Three fingers drive one half of a pair of office scissors through this hard handle. With the pivot as origin and x toward the tips, it holds a 1.8 mm steel blade lying from z = -1.8 to 0. The blade's tail has 3 mm holes at (-29, 9.3) and (-35.5, 11.5), and a 3 mm wide spur that ends at (-76, 1).

A soft cover will later surround the loop, leaving an opening 58 x 25 mm and a total thickness of 12 mm; its mould must be able to hold this part central. Fingers press with up to 100 N toward -y at (-77, 7). Closing must end here, half a degree past the drawn position, against the thumb handle's flat from (-30.2, -2.6) toward (-120, -4.9). Opening must end at 108 degrees against the other blade's back, a line 8.7 mm from the pivot that, as drawn closed, falls 2 degrees toward the tip. Yearly need: 500,000.

Polypropylene is cheap, bonds to common soft elastomers and can be injection moulded round the finished blade. It flows through the two holes and locks the handle on. The parting lies on the blade's inner face, z = 0, and the trimmed walls have 3 degrees of draft.

The shank is solid and swells from 7.5 mm at the nose to 12 mm at the loop. Under the cover runs a hard ring, about 10 mm high in the arms, which carry the squeeze, and 4.5 mm at the far end. The ring encloses the steel spur, which takes most of the bending. Two patches on the outer edge reach the surface, so the second mould can grip them.

A 4.4 mm thick lug meets the thumb handle about 40 mm from the pivot, beside the steel, where a full squeeze gives 100 x 77/40 = 193 N. The nose is cut to a flat that the other blade's back meets at 108 degrees.

The model, in FreeCAD:

```python
"""Finger handle; its origin lies at (-28, 9) from the pivot."""

import math
import FreeCAD as App
import Part
from FreeCAD import Vector

BLADE_T = 1.8
KEY_D = 3  # holes in the tangs, which the plastic fills
SPUR = [(-49, 5.3, 20), (-76, -0.3, 1.4), (-76.6, 2.7, 1.4), (-46.5, 9.1, 8)]
LOWER_TANG = [(-23, 4.6, 3), (-34, 3, 10), *SPUR, (-42, 13, 5), (-42.5, 23, 2), (-26, 15, 20), (-18, 9.6, 10)]
LOWER_EDGE, LOWER_RIDE = [(5.5, 6.4, 0), (91.7, 2.3, 0.8)], (-6, -8.3, 2)
LOWER = dict(
    outline=[*LOWER_EDGE, (91.5, -4, 4.8), (50, -6.8, 1500), LOWER_RIDE, (-15, 1.4, 10), *LOWER_TANG, (3.5, 8.3, 1)],
    side=-1, keys=[(-29, 9.3), (-35.5, 11.5)])
LOOP_T, LOOP_X, NOSE_T, NOSE_X = 12, -51, 7.5, -15  # two thicknesses, and where they hold
KNEE = 0.2  # the share of the shank's slope that is rounded off
DRAFT = 3
LEAN = math.tan(math.radians(DRAFT))
EDGE_ROLL = 3  # width of the rounded outer edge
SKIN, CROWN, PAD = 0.8, 1, 2.3  # rubber on the hard ring's walls, on its faces, and where the hand presses
RING_END_T, RING_END = 4.5, (-3, 14)  # the ring thins between these distances from the opening's end
STOP_T, STOP_R = 4.4, 1.2
STOP_LUG = [(-46.5, 3.4, 0), (-44.4, 1.4, 3), (-43.7, -2.6, 2), (-35, -2.3, 8), (-22, 4.5, 0), (-42, 6.5, 0)]
FINGER_BACK = [(-13, 13.5), (-24, 17), (-35, 21.8)]  # the shank's outer edge
FINGER = dict(
    outline=[(-72, -1.5), (-60, 0.8), (-50, 2.8), (-42, 2), (-33, 1), (-24, 2.4), (-15, 2), (-7, 3), (-6, 9), *FINGER_BACK,
             (-44.5, 27.5), (-53.5, 32.7), (-62.5, 36.5), (-76, 38.5), (-88.5, 35.5), (-97, 32), (-105, 28.5), (-112, 22),
             (-115.7, 13.5), (-111, 5.7), (-103, 0.5), (-95, -3.2), (-87, -4.6)],
    opening=[(-64, 8.4), (-55, 9.6), (-48.3, 11.7), (-45.7, 16), (-50, 22.7), (-62, 28.3), (-76, 31.4), (-90, 27.6),
             (-100, 24), (-103.4, 16.5), (-100, 8), (-90.5, 3.6), (-80, 6), (-72, 7.8)],
    flare=5.5,
    trim=[(-11.9, 10.1, 0.5), (-21.8, 45, 0), (-120, 45, 0), (-120, -10, 0), (-40, -10, 0)],
    shank=[[(-44, 31), (-43.4, 26.5), (-40.5, 22), (-38.2, 15.5), (-41, 8), (-46, 5), (-48, 3), (-49, 0)], [(0, -10), (0, 35)]],
    patches=[[[(-90, 38.5), (-88.5, 35.5), (-86, 34.4), (-81, 34.6), (-74, 35.2), (-69, 38), (-67, 41)]],
             [[(-57, 38.5), (-62.5, 36.5), (-66, 33.7), (-63, 32), (-56, 31.3), (-53.5, 32.7), (-51, 36)]]],
    pads=[((-77, 7), 22), ((-69, 30), 16)], root=(-28, 9))


def rounded(corners, inset=0, z=0):
    """A flat outline through corners (x, y, radius), moved to its left by inset and raised to z."""
    points = [Vector(x, y, z) for x, y, _ in corners]
    runs = []
    for k, (_, _, radius) in enumerate(corners):
        before = (points[k] - points[k - 1]).normalize()
        after = (points[(k + 1) % len(points)] - points[k]).normalize()
        spot = points[k] + (left(before) + left(after)) * (inset / (1 + before.dot(after)))
        if radius:
            radius -= math.copysign(inset, before.cross(after).z)
            half = before.getAngle(after) / 2
            reach = radius * math.tan(half)
            middle = spot + (after - before).normalize() * (radius * (1 / math.cos(half) - 1))
            runs.append([spot - before * reach, middle, spot + after * reach])
        else:
            runs.append([spot])
    edges = []
    for run, following in zip(runs, runs[1:] + runs[:1]):
        if len(run) == 3:
            edges.append(Part.Arc(*run).toShape())
        edges.append(Part.makeLine(run[-1], following[0]))
    return Part.Wire(edges)


def drafted(corners, thick=1.25 * LOOP_T, edge_r=0):
    """A plate through corners, drafted both ways from the parting."""
    height = thick / 2
    plate = Part.makeLoft([rounded(corners), rounded(corners, LEAN * height, height)], True, True)
    if edge_r:
        top = max(plate.Faces, key=lambda face: face.CenterOfMass.z)
        plate = plate.makeFillet(edge_r, top.Edges)
    return plate.fuse(plate.mirror(Vector(0, 0, 0), Vector(0, 0, 1)))


def left(way):
    """Square to the left of a flat direction."""
    return Vector(-way.y, way.x, 0)


def spline(points):
    """A smooth open edge through points."""
    curve = Part.BSplineCurve()
    curve.interpolate(points)
    return curve.toShape()


def zone(borders):
    """What lies left of the borders, right through a handle; its walls are drafted from the parting."""
    def level(z):
        lines = []
        for border in borders:
            line = spline([Vector(*p) for p in border])
            ways = [left(line.tangentAt(u)) for u in line.Curve.getKnots()]
            lines.append(spline([Vector(*p, z) + way * (LEAN * abs(z)) for p, way in zip(border, ways)]))
        links = [Part.makeLine(a.lastVertex().Point, b.firstVertex().Point) for a, b in zip(lines, lines[1:] + lines[:1])]
        return Part.Wire([edge for pair in zip(lines, links) for edge in pair])
    return Part.makeLoft([level(z) for z in (-LOOP_T, 0, LOOP_T)], True, True)


def closed(points):
    """A smooth closed curve through points."""
    spots = [Vector(*p) for p in points + points[:1]]
    spans = [(b - a).Length for a, b in zip(spots, spots[1:])]
    way = (spots[1] - spots[-2]).normalize()
    slopes = [way] * len(spots)
    for _ in range(60):  # the slopes settle where the curvature runs on through every point
        for k in range(1, len(spans)):
            a, b = spans[k - 1], spans[k]
            rise = (spots[k] - spots[k - 1]) * (3 * b / a) + (spots[k + 1] - spots[k]) * (3 * a / b)
            slopes[k] = (rise - slopes[k - 1] * b - slopes[k + 1] * a) * (1 / (2 * (a + b)))
    poles = [spots[0]]
    for k, span in enumerate(spans):
        poles += [spots[k] + slopes[k] * (span / 3), spots[k + 1] - slopes[k + 1] * (span / 3)]
    poles.append(spots[-1])
    knots = [sum(spans[:k], 0.0) for k in range(len(spots))]
    curve = Part.BSplineCurve()
    curve.buildFromPolesMultsKnots(poles, [4] + [2] * (len(spans) - 1) + [4], knots, False, 3)
    return curve.toShape()


def nearest(curve, point):
    """The point of a closed curve nearest to point."""
    return Part.Vertex(point).distToShape(curve)[1][0][1]


def blend(x, start, end):
    """Rises smoothly from 0 at start to 1 at end."""
    return math.sin(math.pi / 2 * min(max((x - start) / (end - start), 0), 1)) ** 2


def thickness(x):
    """The shanks swell evenly from their noses, and round off into the loops."""
    share = min((x - NOSE_X) / (LOOP_X - NOSE_X), 1 + KNEE)
    return NOSE_T + (LOOP_T - NOSE_T) * (share - max(share - 1 + KNEE, 0) ** 2 / (4 * KNEE))


def ring_thickness(handle, x):
    """The hard ring is high in the arms, which carry the squeeze, and thin at the loop's wide end."""
    return RING_END_T + (thickness(x) - 2 * CROWN - RING_END_T) * blend(x - min(handle["opening"])[0], *RING_END)


def pulled(p):
    """The cubic B-spline with eight poles p and even knots."""
    curve = Part.BSplineCurve()
    curve.buildFromPolesMultsKnots(p, [4, 1, 1, 1, 1, 4], [0.0, 1.0, 2.0, 3.0, 4.0, 5.0], False, 3)
    return curve.toShape()


def arch(handle, outer, inward, inner, ring):
    """Half a handle's section: a lead-in below the parting, the rounded outer edge, the crown, and the flare down to the opening."""
    outward, width = (outer - inner).normalize(), (outer - inner).Length
    roll = EDGE_ROLL * math.tanh(0.45 * width / EDGE_ROLL)  # both are less where the loop is narrow
    flare = handle["flare"] * math.tanh(0.55 * width / handle["flare"])
    if ring:
        pad = PAD - (PAD - SKIN) * min(blend((inner - Vector(*at)).Length, reach / 3, reach) for at, reach in handle["pads"])
        outer, inner, roll, flare = outer + inward * SKIN, inner + outward * pad, roll - SKIN, flare - pad
    poles = []
    for p, rise in [(outer, 0), (outer + inward * (LEAN * 2), 0.5), (outer + inward * (roll / 3), 0.9), (outer + inward * roll, 1),
                    (inner + outward * flare, 1), (inner + outward * (flare / 3), 0.8), (inner + outward * (LEAN * 2), 0.45), (inner, 0)]:
        poles.append(p + Vector(0, 0, rise * (ring_thickness(handle, p.x) if ring else thickness(p.x)) / 2))
    return Part.Wire([Part.makeLine(outer - Vector(0, 0, 1), outer), pulled(poles)])


def loop(handle, ring=False, count=100):
    """A handle's crowned body, lofted round its opening; with ring, the hard ring that lies under the rubber."""
    rim, opening, arches = closed(handle["outline"]), closed(handle["opening"]), []
    spots = rim.discretize(count + 1)[:count]
    for k in range(count):
        before, spot, after = (spots[(k + step) % count] for step in (-2, 0, 2))
        inner = nearest(opening, (before + spot + after) * (1 / 3))
        arches.append(arch(handle, spot, left((after - before).normalize()), inner, ring))
    skin = Part.makeLoft(arches, False, False, True)
    top = max(skin.Faces, key=lambda face: face.Area)  # the crown, without the lead-in
    shell = Part.makeShell([top, top.mirror(Vector(0, 0, 0), Vector(0, 0, 1))])
    shell.sewShape()
    return Part.makeSolid(shell)


def steel(blade):
    """The flat of a blade with its key holes."""
    depth = Vector(0, 0, blade["side"] * BLADE_T)
    flat = Part.Face(rounded(blade["outline"])).extrude(depth)
    return flat.cut([Part.makeCylinder(KEY_D / 2, BLADE_T, Vector(*key), depth) for key in blade["keys"]])


def core(handle):
    """The hard plastic: the full body at the shank and the patches, and the ring that joins them."""
    body = loop(handle)
    full = [body.common(zone(borders)) for borders in (handle["shank"], *handle["patches"])]
    return loop(handle, ring=True).multiFuse(full).common(drafted(handle["trim"]))


def stop_lug():
    return drafted(STOP_LUG, STOP_T, STOP_R)


def make_lower_blade():
    return steel(LOWER)


handle = core(FINGER).fuse(stop_lug()).cut(make_lower_blade())

result = handle.translated(Vector(*FINGER["root"]) * -1)
Part.show(result)
```
